Two of these shafts, front and rear, raise a robot's load deck through a crank on each end. Datum: the shaft's middle, mm.

- **Bearings:** 6205 (25 x 52 x 15), inner faces at ±119.
- **Spacer sleeves:** between bearings and cranks.
- **Cranks:** bore 25, from ±154 to ±174, key 8 x 7 x 20. At ±164 a 4 mm dog point, 3 deep, keeps each on; it enters 90 degrees from the key, on opposite sides at the two ends.
- **Sprocket:** bore 30, key 8 x 7 x 25 centred at -79.
- **Gearbox (front only):** hollow shaft, bore 30, key 8 x 7 x 50 at the middle, up to 125 Nm.

All keys lie in one line, so that the cranks rise together. Each crank's roller, at ±187, carries 820 N, or twice that if the load rests on two. Motion is half a turn in 4 s. Use one drawing for both shafts; 600 a year.

The bores give the diameters: 30 mm in the middle and 25 mm outside. The step at 119 mm is the shoulder that each bearing sits against.

Bending is worst at a bearing. With the load on two cranks, 1,640 N acts 60.5 mm out from the bearing's middle: 99 Nm on a 25 mm section, or 65 MPa. C45 carries that easily, and also the gearbox key: 125 Nm at 15 mm radius presses its flank with about 66 MPa.

The shaft is turned to 348 mm and its seats are ground. Only the 15 mm under each bearing is 0.01 mm oversize. Beyond it the journal is 0.03 mm under, so bearings and cranks slide on freely.

The keyways are milled 4 mm deep in one line, and the crank ones run out at the ends. Holes of 4.2 mm take the dog points. The rear shaft keeps an unused middle keyway, which costs less than a second part.

The part in CadQuery (millimetres):

```python
"""Crank shaft."""

import cadquery as cq

CHAIN_X = -90
SHAFT_D, JOURNAL_D, SLIP_FIT, PRESS_FIT = 30, 25, 0.03, 0.01  # k5 under the bearings
BEARING_W = 15
BLOCK_X = 119
CRANK_X = 154
CRANK_T = 20
SHAFT_END, SHAFT_SHOULDER = CRANK_X + CRANK_T, BLOCK_X
KEY_W = 8
KEY_H = 7
KEY_DEPTH = 4
WORM_KEY, SPROCKET_KEY, SPROCKET_KEY_X = 50, 25, CHAIN_X + 11
DOG_L = 3
DOG_HOLE = 4.2
UP = (0, 0, 1)
LEFT = (-1, 0, 0)

DOG_SEAT = (0, (JOURNAL_D - SLIP_FIT) / 2, CRANK_X + CRANK_T / 2)  # on the journal, under a crank


def half_section(*points):
    """Of a round piece, from (diameter, z) corners."""
    return cq.Workplane("XZ").polyline([(d / 2, z) for d, z in points]).close()


SHAFT_OUTSIDE = [(JOURNAL_D - 2, SHAFT_END), (JOURNAL_D - SLIP_FIT, SHAFT_END - 1), (JOURNAL_D - SLIP_FIT, SHAFT_SHOULDER + BEARING_W + 1),
                 (JOURNAL_D + PRESS_FIT, SHAFT_SHOULDER + BEARING_W), (JOURNAL_D + PRESS_FIT, SHAFT_SHOULDER),
                 (SHAFT_D - 1, SHAFT_SHOULDER), (SHAFT_D - SLIP_FIT, SHAFT_SHOULDER - 0.5)]
KEYWAYS = [(-SHAFT_END, 2 * CRANK_T, JOURNAL_D), (SPROCKET_KEY_X, SPROCKET_KEY, SHAFT_D), (0, WORM_KEY, SHAFT_D), (SHAFT_END, 2 * CRANK_T, JOURNAL_D)]


def key_seat(z, d):
    """On the floor of a keyway, which lies opposite the rollers."""
    return cq.Plane(origin=(KEY_DEPTH - d / 2, 0, z), xDir=UP, normal=LEFT)


shaft = half_section(
    (0, SHAFT_END), *SHAFT_OUTSIDE, *[(d, -z) for d, z in reversed(SHAFT_OUTSIDE)], (0, -SHAFT_END)
).revolve(360, (0, 0, 0), (0, 1, 0))

for z, length, d in KEYWAYS:
    shaft = shaft.cut(cq.Workplane(key_seat(z, d)).slot2D(length, KEY_W).extrude(KEY_H))

dog_hole = (
    cq.Workplane("XY", origin=DOG_SEAT)
    .polyline([
        (0, 1),
        (DOG_HOLE / 2, 1),
        (DOG_HOLE / 2, -DOG_L - 1),
        (0, -DOG_L - 1 - 0.3 * DOG_HOLE),  # the drill's point
    ])
    .close()
    .revolve(360, (0, 0, 0), (0, 1, 0))
)
shaft = shaft.cut(dog_hole).cut(dog_hole.rotate((0, 0, 0), (1, 0, 0), 180))

result = shaft
```
